- Covers the open slots on the side of a chassis profile below an equipment tower, where loose cables could rub on sharp edges.
- Profile: side face 80 mm high, with four slots 5 mm wide at a pitch of 20 mm. M5 slot nuts sit in the two middle slots.
- Datum: the middle of the face's height.
- Above, a bracket's flange juts out at 34 mm.
- To one side, the same bracket's leg begins 42 mm from the screws.
- No load but cables brushing past. Sand and sunlight.
- Quantity: four a year.

Cables slide easily on acetal, and black acetal stands daylight better than white, so the plate is cut from black sheet. A laser makes the outline and both holes in one pass.

At 66 mm high it covers all four slots and keeps 1 mm below the flange. It is 50 mm wide, well clear of the bracket's leg.

The thickness is 4 mm, enough for two M5 button screws to press on without dishing it. Their holes are 5.5 mm, 20 mm apart, over the two middle slots. Two screws in different slots also stop it from turning. The corners have 1.5 mm radii.

CAD program (FreeCAD, mm):

```python
"""Chafe plate."""

import FreeCAD as App
import Part
from FreeCAD import Vector

CELL = 20
GUARD_W = 50
GUARD_H = 66
GUARD_T = 4
GUARD_HOLES = [(0, -CELL / 2), (0, CELL / 2)]


def hole(d, z0, z1, spots):
    return [Part.makeCylinder(d / 2, z1 - z0, Vector(u, v, z0)) for u, v in spots]


def block(x0, x1, y0, y1, z0, z1, r):
    box = Part.makeBox(x1 - x0, y1 - y0, z1 - z0, Vector(x0, y0, z0))
    corners = [e for e in box.Edges if e.BoundBox.ZLength > (z1 - z0) / 2]
    return box.makeFillet(r, corners)


plate = block(-GUARD_W / 2, GUARD_W / 2, -GUARD_H / 2, GUARD_H / 2, 0, GUARD_T, r=1.5)
plate = plate.cut(hole(5.5, 0, GUARD_T, GUARD_HOLES))

result = plate
Part.show(result)
```
